Design the underside closure of a 21 g indoor quadcopter; it also carries the cell. Origin: floor, craft's centre; y forward; mm.

Frame recess, z 17.3–18.1: x within ±19.9; radius 17.3 kept clear about (±26.5,±19.75); ends hollowed R5.8 about (0,28.87), flanks 38°, and R12.8 about (0,−39.28), flanks 31.5°; horns stop at x ±10.7 behind, 0.669|x|+0.743y=25.8 ahead; outer corners R1.4.

Board, underside z 20, 0.8 thick: press it onto posts (±5.6,±12.5), (±4,−24.3) and bosses (0,21), (0,−24.5), pilot 0.9. Pegs Ø1.1 protrude 0.6 at (5.6,12.5), (−5.6,−12.5).

Cell 17.5×7×26, 5.3 g, swelling 0.6, ahead of a frame stop: y −13.9 to −16.2, 5.4 wide, down to z 13.5.

Let through: socket 5.9×4.5 at (0,−20.2); receiver and its leads 6.1×4.8 at (0,16.2); four lead pairs, 1.5 wide, crossing 18–21 from the duct axes, 45° inward, to plugs at (±9.8,±2.65), which hang down to z 18.45.

Drops of 1.5 m; 100,000 yearly.

The cover has to be a lid, a battery cage and a clamp, so I mould it in one piece of polypropylene, which can also act as a spring. The plate is 0.8 mm thick and lies in the recess with 0.1 mm of play.

Two straps carry the cell. They form through openings in the plate, so the mould needs no slides. The cage is 17.9 mm wide inside and 7.6 mm high, which leaves the 0.6 mm for swelling. A wall with two gussets stops the cell in front, 26.2 mm from the frame's stop.

The strip of plate between the openings is cut free at one end. Its dome is lifted 0.5 mm by the cell: 3 × 1300 × 0.25 × 0.5 / 8.95³ gives about 0.7 N, 13 times the cell's weight, so it does not rattle.

Two cups take 1.2 × 5 mm tapping screws and clamp the board. Four hollow pins, two of them round the pegs, are 0.2 mm too long, so the plate springs them against the board.

CAD program (build123d, mm):

```python
"""Belly cover."""

import functools
import math
from build123d import *

ROTOR_X, ROTOR_Y = 26.5, 19.75
CORNERS = {"front left": (-1, 1, -1, 131), "front right": (1, 1, 1, -11), "rear right": (1, -1, -1, 83), "rear left": (-1, -1, 1, -50)}
BELLY = 17.3
RING_R, DUCT_R = 18.5, 16.5  # at the belly
DRAFT = 1
SHUT_DRAFT = 3  # where the moulds' steel shuts on steel
FRONT, REAR = 1, -1
NOTCHES = {FRONT: (38, 5), REAR: (31.5, 12)}  # the hollow ends: angle of the flanks, radius between them
CROTCH_R = 1.5  # the blend between two rings
LIP, WING_X, TIP_R = 0.8, 19.9, 1.4  # the rebate for the belly cover
HORN_ENDS = {FRONT: (25.8, 48), REAR: (10.7, 0)}  # where it ends in the horns: distance from the middle, direction
ARM_ANGLE = -135
BOARD_Z = 20
POST_X = 5.6
POST_Y = 12.5
POST_D = 1.8
PEG_HOLE = 1.2
POSTS = [(sx * POST_X, sy * POST_Y) for sx, sy, _, _ in CORNERS.values()]
SOCKET_POSTS = [(s * 4, -24.3) for s in (1, -1)]  # behind the socket, they take the plug's push and pull
PIN_PRELOAD = 0.2  # the cover's four middle pins are this much too long, and its plate springs them against the board
SCREW_D = 1.2
SCREW_Y = {FRONT: 21, REAR: -24.5}  # each clamps the board between a cup of the cover and a boss of the frame
COVER_T, PLAY = 0.8, 0.1
CUP_D, COUNTERBORE_D, SCREW_SEAT = 3.8, 2.6, 19.1
CAGE_HALF, CAGE_LOW, CAGE_DRAFT = 8.95, 8.9, 0.6  # inside half width; underside of the straps, which leaves the cell 0.6 to swell
STRAPS = [(-9.5, -5.5), (1.3, 5.1)]
LEAF_END, DOME_D, LEAF_PRELOAD = 3.2, 5.4, 0.5  # between the straps the plate is a leaf, whose dome presses the cell onto them with 0.7 N
CAGE_SKIRT = [(4.8, 0), (3.9, 4.4), (1.1, 5.3)]  # how far the wall runs past a strap, at a depth under the belly
POCKET_X, POCKET_HALF, POCKET_LOW = 14.6, 5.9, 15.3
LEAD_SLOT_W, LEAD_SLOT_END = 2.2, 21.6  # lets a motor's leads in; the end is measured from its axis
SLOT_X, SLOT_Y, SLOT_W, SLOT_L = 6.45, -21.4, 2, 6.8
SOCKET_Y, RECEIVER_Y, PORT_W, PORT_L = -20.2, 15.2, 6.6, 5.2  # openings for the socket and the receiver
STOP_W, STOP_T, STOP_H, GUSSET_X, GUSSET_L = 14, 0.9, 5, 5.2, 3  # the battery's front stop
CELL_T = 7
CELL_L = 21
CELL_FRONT = 12.3
TAPE_L = 5
CELL_TOP = CAGE_LOW + COVER_T + CELL_T  # it lies on the straps
BUFFER_Y = CELL_FRONT - CELL_L - TAPE_L - 0.2  # its rear stop, a channel that hangs from the frame's roof through board and cover
BUFFER_W = 5.4
BUFFER_L = 2.3
LENS_D = 4
MIN = (Align.CENTER, Align.CENTER, Align.MIN)
MAX = (Align.CENTER, Align.CENTER, Align.MAX)
AXES = [(sx * ROTOR_X, sy * ROTOR_Y) for sx, sy, _, _ in CORNERS.values()]
FAR = 50


def tan(degrees):
    return math.tan(math.radians(degrees))


def polar(r, degrees):
    return Vector(r * math.cos(math.radians(degrees)), r * math.sin(math.radians(degrees)))


def four(shape):
    """A shape of the front right quarter, and its three mirror images."""
    pair = [shape, shape.mirror(Plane.YZ)]
    return pair + [half.mirror(Plane.XZ) for half in pair]


def slab(points, y0, y1):
    """A prism from y0 to y1, through (x, z) corners."""
    with BuildPart() as solid:
        with BuildSketch(Plane.XZ.offset(-y0)):
            Polygon(*points, align=None)
        extrude(amount=y1 - y0, dir=(0, 1, 0))
    return solid.part


def plan(inset=0.0):
    """The outline from above: four rings, a hollow end at front and rear, a blend at each side."""
    centre, ring, crotch = Vector(ROTOR_X, ROTOR_Y), RING_R - inset, CROTCH_R + inset
    crotch_centre = Vector(ROTOR_X + math.sqrt((ring + crotch) ** 2 - ROTOR_Y ** 2), 0)
    side, tip, c = crotch_centre - Vector(crotch, 0), centre + Vector(ring, 0), centre + (crotch_centre - centre).normalized() * ring
    left = lambda p: Vector(-p.X, p.Y)
    with BuildLine() as outline:
        for s, (flank, radius) in NOTCHES.items():
            normal, notch = polar(1, 90 + flank), radius + inset
            notch_centre = Vector(0, (centre.dot(normal) + ring + notch) / normal.Y)
            a, b, end = notch_centre - normal * notch, centre + normal * ring, notch_centre - Vector(0, notch)
            ThreePointArc(-left(c) * s, side * s, c * s)
            ThreePointArc(c * s, tip * s, b * s)
            Line(b * s, a * s)
            ThreePointArc(a * s, end * s, left(a) * s)
            Line(left(a) * s, left(b) * s)
            ThreePointArc(left(b) * s, left(tip) * s, left(c) * s)
    return Face(outline.wire())


def belly_bounds(inset=0.0):
    """How far the rebate reaches into the two webs and the four horns."""
    right = []
    for s, (reach, angle) in HORN_ENDS.items():
        ends = [(((reach - inset) - y * math.sin(math.radians(angle))) / math.cos(math.radians(angle)), s * y) for y in (ROTOR_Y, ROTOR_Y + 13)]
        right += [(WING_X - inset, s * ROTOR_Y), *ends][::-s]
    right = right[::-1]
    return Face(Wire.make_polygon(right + [(-x, y) for x, y in right[::-1]]))


def belly_outline(play=0.0):
    """The rebate in the frame's belly; with play, the cover that lies in it."""
    with BuildSketch() as outline:
        add(belly_bounds(play))
        add(plan(LIP + play), mode=Mode.INTERSECT)
        with Locations(AXES):
            Circle(DUCT_R + LIP + play, mode=Mode.SUBTRACT)
        fillet([v for v in outline.vertices() if abs(v.X) > WING_X - 1 or 7 < abs(v.X) < WING_X and abs(v.Y) > ROTOR_Y + 2], TIP_R - play)
    return outline.sketch


def strap_opening(y0, y1):
    """The room over a strap, up through the plate."""
    low, high = CAGE_LOW + COVER_T, BELLY + COVER_T + 1
    with BuildPart() as opening:
        for z in (low, high):
            with BuildSketch(Plane.XY.offset(z)):
                with Locations((0, (y0 + y1) / 2)):
                    Rectangle(2 * (CAGE_HALF + (z - low) * tan(CAGE_DRAFT)), y1 - y0 + 2 * (z - low) * tan(SHUT_DRAFT))
        loft(ruled=True)
    return opening.part


def pocket_room(grow=0.0):
    """The inside of the right side pocket."""
    inner, outer = CAGE_HALF + COVER_T + 0.2 - grow, POCKET_X - COVER_T + grow
    return slab([(inner, POCKET_LOW + COVER_T - grow), (outer, POCKET_LOW + COVER_T - grow), (outer, BOARD_Z), (inner, BOARD_Z)], COVER_T - POCKET_HALF - grow, POCKET_HALF - COVER_T + grow)


def lead_slots():
    """The four gaps in the plate through which the motor leads rise to the board."""
    slot = slab([(DUCT_R, BELLY), (LEAD_SLOT_END, BELLY), (LEAD_SLOT_END, BOARD_Z), (DUCT_R, BOARD_Z)], -LEAD_SLOT_W / 2, LEAD_SLOT_W / 2)
    return four(Pos(ROTOR_X, ROTOR_Y) * Rot(0, 0, ARM_ANGLE) * slot)


def front_stop():
    """The wall in front of the battery, with two gussets."""
    low, lean = BELLY - STOP_H, STOP_H * tan(DRAFT)
    with BuildPart() as stop:
        with BuildSketch(Plane.XY.offset(BELLY)):
            with Locations((0, CELL_FRONT + STOP_T / 2)):
                Rectangle(STOP_W, STOP_T + lean)
        extrude(amount=-STOP_H, taper=DRAFT)
        fillet(stop.edges().group_by(Axis.Z)[0].filter_by(Axis.Y), 1.5)
        for x in (GUSSET_X, -GUSSET_X):
            with BuildPart():
                for z, length, thick in ((low + 0.5, 0.1, COVER_T - lean), (BELLY, GUSSET_L, COVER_T + lean)):
                    with BuildSketch(Plane.XY.offset(z)):
                        with Locations((x, CELL_FRONT + STOP_T / 2)):
                            Rectangle(thick, STOP_T / 2 + length, align=(Align.CENTER, Align.MIN))
                loft(ruled=True)
    return stop.part


def dome():
    """The leaf's smooth pad, as it stands before the cell lifts it."""
    tip = CELL_TOP - LEAF_PRELOAD
    with BuildPart() as pad:
        with BuildSketch(Plane.XZ):
            with BuildLine():
                TangentArc((0, tip), (DOME_D / 2, BELLY), tangent=(1, 0))
                Polyline((DOME_D / 2, BELLY), (0, BELLY), (0, tip))
            make_face()
        revolve(axis=Axis.Z)
    return pad.part


@functools.cache
def make_belly_cover():
    top, strap_top, lean = BELLY + COVER_T, CAGE_LOW + COVER_T, (BELLY - CAGE_LOW) * tan(CAGE_DRAFT)
    outside = lambda z: CAGE_HALF + lean + COVER_T + (z - CAGE_LOW) * tan(CAGE_DRAFT)
    (rear, leaf_from), (leaf_to, front) = STRAPS
    leaf_y = (leaf_from + leaf_to) / 2
    skirt = [(past, BELLY - depth) for past, depth in CAGE_SKIRT]
    with BuildPart() as cover:
        # battery cage: a drafted block, cut to the walls' outline and opened between and beside the straps
        with BuildSketch(Plane.YZ) as wall:
            Polygon(*[(rear - past, z) for past, z in skirt], (rear, CAGE_LOW), (front, CAGE_LOW), *[(front + past, z) for past, z in skirt[::-1]], align=None)
            fillet([v for v in wall.vertices() if strap_top < v.Y < BELLY - 1], 0.6)
        extrude(amount=2 * CAGE_HALF, both=True)
        with BuildSketch(Plane.XZ) as block:
            Polygon(*[(s * outside(z), z) for s, z in ((-1, CAGE_LOW), (1, CAGE_LOW), (1, top), (-1, top))], align=None)
            fillet([v for v in block.vertices() if v.Y < BELLY], 0.9)
        extrude(amount=FAR, both=True, mode=Mode.INTERSECT)
        for y0, y1 in ((-FAR, rear), (leaf_from, leaf_to), (front, FAR)):
            add(slab([(-CAGE_HALF - lean, 0), (CAGE_HALF + lean, 0), (CAGE_HALF + lean, CAGE_LOW), (CAGE_HALF, BELLY), (-CAGE_HALF, BELLY), (-CAGE_HALF - lean, CAGE_LOW)], y0, y1), mode=Mode.SUBTRACT)
        # plate, side pockets under the motors' leads, and the battery's stop
        extrude(Pos(0, 0, BELLY) * belly_outline(PLAY), amount=COVER_T, dir=(0, 0, 1))
        pocket_from = CAGE_HALF + COVER_T / 2
        with BuildSketch(Plane.XY.offset(POCKET_LOW)) as pockets:
            with Locations([(s * (POCKET_X + pocket_from) / 2, 0) for s in (1, -1)]):
                Rectangle(POCKET_X - pocket_from, 2 * POCKET_HALF)
            fillet([v for v in pockets.vertices() if abs(v.X) > POCKET_X - 1], 0.8)
        extrude(amount=BELLY - POCKET_LOW)
        add(front_stop())
        add([pocket_room(), pocket_room().mirror(Plane.YZ)], mode=Mode.SUBTRACT)
        add(lead_slots(), mode=Mode.SUBTRACT)
        # the straps are moulded through openings in the plate; the strip between these is cut free at one end
        add([strap_opening(*strap) for strap in STRAPS], mode=Mode.SUBTRACT)
        add(slab([(LEAF_END, BELLY), (CAGE_HALF, BELLY), (CAGE_HALF, top), (LEAF_END, top)], leaf_from, leaf_to), mode=Mode.SUBTRACT)
        with Locations((0, leaf_y)):
            add(dome())
        # screw cups, and pins that press the board onto its posts; the middle ones are hollow, and clear the pegs
        for places, across, extra in ((POSTS, PEG_HOLE + 2 * COVER_T, PIN_PRELOAD), (SOCKET_POSTS, POST_D, 0)):
            with Locations([(x, y, top) for x, y in places]):
                Cone(across / 2 + 0.1, across / 2, BOARD_Z + extra - top, align=MIN)
        with Locations([(x, y, top) for x, y in POSTS]):
            Cone(PEG_HOLE / 2, PEG_HOLE / 2 + PLAY, BOARD_Z + PIN_PRELOAD - top, align=MIN, mode=Mode.SUBTRACT)
        with Locations([(0, y, top) for y in SCREW_Y.values()]):
            Cone(CUP_D / 2, CUP_D / 2 - 0.05, BOARD_Z - top, align=MIN)
        with Locations([(0, y, SCREW_SEAT) for y in SCREW_Y.values()]):
            Cylinder(COUNTERBORE_D / 2, SCREW_SEAT - BELLY, align=MAX, mode=Mode.SUBTRACT)
            Cylinder(SCREW_D / 2 + PLAY, 4, mode=Mode.SUBTRACT)
        with BuildSketch(Plane.XY.offset(BELLY)):
            with Locations((0, RECEIVER_Y + LENS_D / 4), (0, SOCKET_Y)):
                RectangleRounded(PORT_W, PORT_L, 0.3)
            with Locations((0, BUFFER_Y - BUFFER_L / 2)):
                Rectangle(BUFFER_W + 3 * PLAY, BUFFER_L + 3 * PLAY)
            with Locations((SLOT_X, SLOT_Y), (-SLOT_X, SLOT_Y)):
                RectangleRounded(SLOT_W, SLOT_L, 0.8)
        extrude(amount=COVER_T, mode=Mode.SUBTRACT)
    return cover.part


result = make_belly_cover()
```
